This piece holds the left drive wheel's swinging mount on a home robot's chassis. Datum: x ahead of the robot's middle, y to its left, z above the floor.

- You stand on the chassis at z 29. Its bay, x −46 to −2, lets a 36 mm gear motor through.
- The motor lies along y, axis at x −24, z 48. It swings about a pivot at x 54, z 38, and rises 15 mm.
- The pivot is an 8 mm shoulder screw, 25 long, running inward from y 119. It turns in two flanged bushes: 10 outside, 9 long in the bore, flange 1, end play 0.1 each.
- A rubber buffer, 10 across and 8 high, with an M4 stud 4 long, ends the rise with up to 100 N. The wheel's middle is at y 142.5.
- A spring pulls with 97 N at y 111, from a post at x −41, z 99, with an M5 stud 8 long. Its groove is 8 off its seat.
- A cover curves overhead, 46.9 inside radius about x −22, z 73.7.

Dry rooms; 300 a year.

Pivot, buffer and spring post must keep their places to each other, so I make them one piece, milled from aluminium from both sides.

An 8 mm plate bridges the motor. The raised motor's top is at 48 + 15 + 18 = 81, and the buffer adds 8, so the crown's underside is at z 89. The opening runs from x −46 to 0, which leaves the raised motor about 2.6 at the front leg.

The pivot needs more length than the plate has. A block grows outward to 25 − 2 × 1.1 = 22.8, so the bushes' centres stand 13.8 apart. At the buffer, 100 N × 43 mm alone makes about 310 N on each bush, or 4.4 MPa on 8 × 9 mm.

The plate's outer face at y 103 puts the spring's groove at y 111. The crown's front corner has a radius of 24 and stays 10 from the cover; left sharp it would have 0.7.

Four blind M4 threads in the feet take screws from under the chassis.

CAD program (CadQuery, mm):

```python
"""Left wheel arch."""

import math
import cadquery as cq

PITCH = {2: 0.4, 2.5: 0.45, 3: 0.5, 4: 0.7, 5: 0.8, 6: 1}
LEAD_IN = 0.4  # chamfer of seats and spigots
CHASSIS_Z, CHASSIS_T = 25, 4
CHASSIS_TOP = CHASSIS_Z + CHASSIS_T
WHEEL_X = -24
WHEEL_D = 96
AXLE_Z = WHEEL_D / 2
MOTOR_FACE_Y = 119
MOTOR_BAY = (-46, -2)
GEAR_MOTOR_D = 36
THRESHOLD = 15  # the highest door sill, and so the wheel's rise
SWING_AT = (54, 38)
SWING_PIN = (8, 25)
SWING_L = math.dist(SWING_AT, (WHEEL_X, AXLE_Z))
SWING_TOP = math.asin((AXLE_Z + THRESHOLD - SWING_AT[1]) / SWING_L)
BUSH_D = 10
BUSH_T = 1
BUSH_PLAY = 0.1
ARCH_X, ARCH_TOP, ARCH_T, ARCH_FOOT, ARCH_LEG, ARCH_BLOCK = (-76, 63), 105, 8, 47, 12, 34  # it bridges the bay; its pivot block begins at ARCH_BLOCK
ARCH_Y = (MOTOR_FACE_Y - SWING_PIN[1] + BUSH_T + BUSH_PLAY, MOTOR_FACE_Y - BUSH_T - BUSH_PLAY)
ARCH_FEET = [(x, ARCH_Y[0] + ARCH_T / 2) for x in (-70, -53, 8)] + [(41, 110)]
ANCHORS = ((-41, 99), (52, 63))
ROOF_Z = 450
CARRIAGE_H = 87
BLADE_Z = 223.5
LIFT_RANGE = (-131, 169)
NUT_PLATE_T = 6
NUT_Z = BLADE_Z + CARRIAGE_H / 2
FAR = 600


def mid(span):
    return (span[0] + span[1]) / 2


def long(span):
    return abs(span[1] - span[0])


def across(corners, ys):
    """An outline through corners (x, z) or (x, z, radius), drawn out between two values of y."""
    body = (
        cq.Workplane("XZ", origin=(0, max(ys), 0))
        .polyline([c[:2] for c in corners])
        .close()
        .extrude(long(ys))
    )
    for c in corners:
        if len(c) > 2:
            body = body.edges(cq.selectors.NearestToPointSelector((c[0], mid(ys), c[1]))).fillet(c[2])
    return body


def drilled_depth(m, depth):
    """How deep the core drill's full diameter goes under a blind thread."""
    return depth + 3 * PITCH[m]


def tapped(m, depth):
    """A blind thread that goes up from the origin, with its core hole and the drill's point."""
    core, deep = m - PITCH[m], drilled_depth(m, depth)
    return (
        cq.Workplane("XZ")
        .polyline([(0, 0), (m / 2, 0), (m / 2, depth), (core / 2, depth), (core / 2, deep), (0, deep + 0.3 * core)])
        .close()
        .revolve(360, (0, 0, 0), (0, 1, 0))
    )


FOOT_DEPTH = 9

SMALL_BUFFER = (10, ROOF_Z - NUT_Z - NUT_PLATE_T - LIFT_RANGE[1])
ARCH_BUFFER = (SWING_AT[0] - SWING_L * math.cos(SWING_TOP), ARCH_Y[0] + ARCH_T / 2)  # it meets the gearbox, and ends the wheel's rise
ARCH_CROWN = AXLE_Z + THRESHOLD + GEAR_MOTOR_D / 2 + SMALL_BUFFER[1]


def arch_outline():
    """In x and height."""
    (rear, front), (a, b), low = ARCH_X, (MOTOR_BAY[0], MOTOR_BAY[1] + 2), CHASSIS_TOP
    inside = [(a, low), (a, ARCH_CROWN, 12), (b, ARCH_CROWN, 12), (b, low)]
    outside = [(b + ARCH_LEG, ARCH_FOOT, 12), (b + ARCH_LEG, ARCH_TOP, 24), (a - ARCH_LEG, ARCH_TOP, 16), (a - ARCH_LEG, ARCH_FOOT, 9)]
    return [(rear, low), *inside, (front, low), (front, ARCH_FOOT, 8), *outside, (rear, ARCH_FOOT, 4)]


def arch_block():
    return [(ARCH_BLOCK, CHASSIS_TOP), (ARCH_X[1], CHASSIS_TOP), (ARCH_X[1], ARCH_FOOT, 8), (ARCH_BLOCK, ARCH_FOOT, 4)]


arch = across(arch_outline(), (ARCH_Y[0], ARCH_Y[0] + ARCH_T)).union(across(arch_block(), ARCH_Y))

# pivot bore, with a lead-in at both mouths
arch = arch.cut(cq.Workplane("XZ").moveTo(*SWING_AT).circle(BUSH_D / 2).extrude(FAR, both=True))
arch = (
    arch.edges("%CIRCLE")
    .filter(lambda e: abs(e.radius() - BUSH_D / 2) < 1e-4)
    .chamfer(LEAD_IN)
)

# spring anchor and buffer
arch = arch.cut(cq.Workplane("XZ").moveTo(*ANCHORS[0]).circle(5 / 2).extrude(FAR, both=True))
arch = arch.cut(
    cq.Workplane("XY", origin=(*ARCH_BUFFER, ARCH_CROWN)).circle(4 / 2).extrude(ARCH_TOP - ARCH_CROWN)
)

# threads in the feet
for x, y in ARCH_FEET:
    arch = arch.cut(tapped(4, FOOT_DEPTH).translate((x, y, CHASSIS_TOP)))

result = arch
```
